Two push rods tilt a walking robot's foot by pulling at its heel. They need a short cross shaft there, fixed in the foot's aluminium yoke.

Datum: the middle of the yoke's heel boss, x along the shaft. The boss is 24 mm wide along x and 20 mm thick; its bore will be made to suit your shaft.

On each side a rod end sits at x = ±24.5. Its ball is 16 mm wide over its faces, has a 6 mm bore and an 8.5 mm face, and is clamped by an M6 × 25 screw from outside. The rod end's eye is 20 mm across and tilts.

Each rod pushes or pulls with up to 1.15 kN, square to the shaft, both together or against each other, reversing at every step. The place is dry but dusty. 2,000 shafts a year.

The bending moment decides the diameter. A rod pulls 12.5 mm outside the boss: 1,150 × 12.5 = 14.4 N m. At the boss's face a 12 mm shaft is already hollowed by its M6 thread and has a section modulus of 159 mm³, so it sees 90 N/mm². That is low for 42CrMo4, as a load that reverses at every step should be. A 12 mm bore also leaves 4 mm of yoke on each side.

The shaft is turned, ground and blackened. It is 33 mm long, just the distance between the two balls' inner faces, so each screw clamps its ball against the end. Both ends have M6 threads 11 mm deep; the screws reach 9 mm in.

The seat is ground to 12.04 mm and pressed into the yoke. A 15 mm collar, 1.5 mm wide, stops it at the right depth. It stands on one side only, since the shaft goes in from that side.

The part in build123d (millimetres):

```python
"""Heel shaft."""

import math
from collections import namedtuple
from build123d import *

X, Y, Z = Vector(1, 0, 0), Vector(0, 1, 0), Vector(0, 0, 1)
TIGHT = 0.04  # a pressed shaft of ground steel, 12 and more, is so much over its hole in aluminium
LEAD = 0.5  # lead-in chamfer
PITCH = {2: 0.4, 2.5: 0.45, 3: 0.5, 4: 0.7, 5: 0.8, 6: 1, 8: 1.25}
CLEAR = {2: 2.4, 2.5: 2.9, 3: 3.4, 4: 4.5, 5: 5.5, 6: 6.6, 8: 9}
HEAD = {2: 3.8, 2.5: 4.5, 3: 5.5, 4: 7, 5: 8.5, 6: 10}
Motor = namedtuple("Motor", "od stack length gap_d bore rim slots poles wire rated peak rpm")
Stage = namedtuple("Stage", "ring sun front back")  # planetary stage: pitch diameters and depths
Port = namedtuple("Port", "width height socket plug entry back pitch hole")  # bus connector: section, lengths, set-back on the board, power pins


class Drive:
    """One size of joint drive. Its axis is z and its output face z = 0; depths count back from there."""

    def __init__(self, **sizes):
        vars(self).update(sizes)
        self.bearing_back = BEARING_FRONT + self.bearing[2]
        self.case_front = self.bearing_back - 1.5  # the outer ring pilots cap and case
        self.coil_front = self.case_back + self.coil_gap
        self.stack_front = self.coil_front + (self.motor.length - self.motor.stack) / 2
        self.stack_back = self.stack_front + self.motor.stack
        self.floor = self.coil_front + self.motor.length + 1
        self.back = self.floor + self.wall
        self.land = self.floor + 2 * ROTOR_BEARING_WIDTH + 1  # takes the board's heat
        self.board_front = self.land + SPACER
        self.skirt = self.board_front - self.back - REAR_PILOT
        self.hub_bore = self.tube + (1 if self.tube > 3 else 0.5)
        self.end = self.board_front + BOARD + CAP_ROOM + CAP_WALL
        self.mount_start = 180 / self.count if self.count == 8 else 0
        self.case_angles = (0, 90, 180, 270) if self.count == 8 else (30, 150, 210, 330)


BEARING_FRONT = 3
REAR_PILOT = 2
BOARD = 1.6
CAP_ROOM = 4.4
CAP_WALL = 1.5
ROTOR_BEARING_WIDTH = 5
SPACER = 3
XT30 = Port(13.6, 5.2, 13, 18, 6, 5, 5, 1.9)
SMALL = dict(shaft=12, race=21, cap=56, board_pcd=44, board_hole=9, lead_r=23, code=24, port=XT30, wall=4, count=6, screw=3, case_screw=3, ring=7, family="Small")
MOTOR_60 = Motor(60, 10, 19, 43, 33, 1.8, 18, 20, 1.6, 0.5, 1.4, 4000)
ANKLE = Drive(name="Ankle", od=76, body=76, nose=60, pilot=60, face=9, pcd=68, bearing=(30, 55, 10), out_pcd=22, out_screw=4, spigot=14, tube=3, case_back=25, coil_gap=7,
              motor=MOTOR_60, stages=(Stage(51, 8.5, 15, 22), Stage(51, 8.5, 25, 30)), wave=None, ratio=49, rated=22, peak=61, **SMALL)
KNEE_HALF = 23.5
ANKLE_OUT = KNEE_HALF + ANKLE.face
BALL_WIDTH = 16
ROD_X = ANKLE_OUT - BALL_WIDTH / 2
HEEL_SHAFT = 12
FRONT = Plane.XZ
CUT = Mode.SUBTRACT
Bore = namedtuple("Bore", "kind d at into depth sink", defaults=[0])


def facing(point, way, across=None):
    """A place at point whose z is way."""
    return Plane(point, x_dir=across or (Y if abs(Vector(way).X) > 0.99 else X if abs(Vector(way).X) < 1e-9 else None), z_dir=way).location


def outline(*points):
    """A polygon of corners (u, v) or (u, v, radius of the corner)."""
    tips, runs = [Vector(p[0], p[1]) for p in points], []
    for k, p in enumerate(points):
        here, radius = tips[k], p[2] if len(p) > 2 else 0
        a, b = (tips[k - 1] - here).normalized(), (tips[(k + 1) % len(tips)] - here).normalized()
        half = math.acos(max(-1, min(1, a.dot(b)))) / 2
        runs.append((here + a * (radius / math.tan(half)), here + (a + b).normalized() * (radius / math.sin(half) - radius), here + b * (radius / math.tan(half))) if radius else (here,))
    return closed(runs)


def closed(runs):
    edges = []
    for run, following in zip(runs, runs[1:] + runs[:1]):
        edges += [Edge.make_three_point_arc(*run)] if len(run) == 3 else []
        edges += [Edge.make_line(run[-1], following[0])] if (run[-1] - following[0]).length > 1e-6 else []
    return Face(Wire(edges))


def turn(*points, mode=Mode.ADD):
    """Revolves corners (diameter, z) or (diameter, z, chamfer) about z in the part that is being built, and gives the profile."""
    tips, profile = [Vector(p[0] / 2, p[1]) for p in points], []
    for k, p in enumerate(points):
        profile += [tips[k] + (tips[j % len(tips)] - tips[k]).normalized() * p[2] for j in (k - 1, k + 1)] if len(p) > 2 else [tips[k]]
    profile = [(p.X, p.Y) for k, p in enumerate(profile) if (p - profile[k - 1]).length > 1e-6]
    revolve(outline(*profile).moved(FRONT.location), Axis.Z, mode=mode)
    return profile


def tapped(m, points, into, depth, through=False):
    return [Bore("tap through" if through else "tap", m, Vector(p), into, depth) for p in points]


def hole_steps(hole):
    """Diameters and depths of a hole, from its mouth."""
    kind, d, _, into, depth, sink = hole
    if kind == "tap":
        return [(d, 0), (d, depth), (d - PITCH[d], depth), (d - PITCH[d], depth + 2 * PITCH[d])]
    if kind == "clear":
        return ([(HEAD[d] + 0.5, 0), (HEAD[d] + 0.5, sink)] if sink else []) + [(CLEAR[d], sink), (CLEAR[d], depth)]
    if kind == "ream":
        pilot, slanted = round(d - 0.2, 1), max(map(abs, into)) < 0.99
        return [(d, 0), (d, depth), (pilot, depth), (pilot, depth + 0.6)] + [(0.1, depth + 0.6 + 0.3 * pilot)] * slanted
    return [(d + 2 * LEAD, 0), (d, LEAD), (d, depth)] if kind.startswith("seat") else [(d, 0), (d, depth)]


def finished(builder, *holes, profile=None):
    """Cuts the holes. The piece keeps its blank, its hole table and its turned profile for the programs."""
    blank, holes = builder.part, [h for group in holes for h in group]
    if holes:
        sections = [outline((0, 0), *[(d / 2, z) for d, z in hole_steps(h)], (0, hole_steps(h)[-1][1])).moved(FRONT.location) for h in holes]
        add([Solid.revolve(s, 360, Axis.Z).moved(facing(h.at, h.into)) for s, h in zip(sections, holes)], mode=CUT)
    piece = builder.part
    piece.shop = lambda: (blank, holes, profile)
    return piece


def make_heel_shaft():
    """Pressed into the yoke up to its collar. Drawn along z, which is the brief's x; z = 0 is the middle of the boss."""
    half = ROD_X - BALL_WIDTH / 2
    with BuildPart() as shaft:
        profile = turn((0, -half), (HEEL_SHAFT + TIGHT, -half, 1), (HEEL_SHAFT + TIGHT, 12), (HEEL_SHAFT + 3, 12), (HEEL_SHAFT + 3, 13.5, 0.3), (HEEL_SHAFT, 13.5), (HEEL_SHAFT, half, 1), (0, half))
        return finished(shaft, tapped(6, [(0, 0, half)], -Z, 11), tapped(6, [(0, 0, -half)], Z, 11), profile=profile)


result = make_heel_shaft()
```
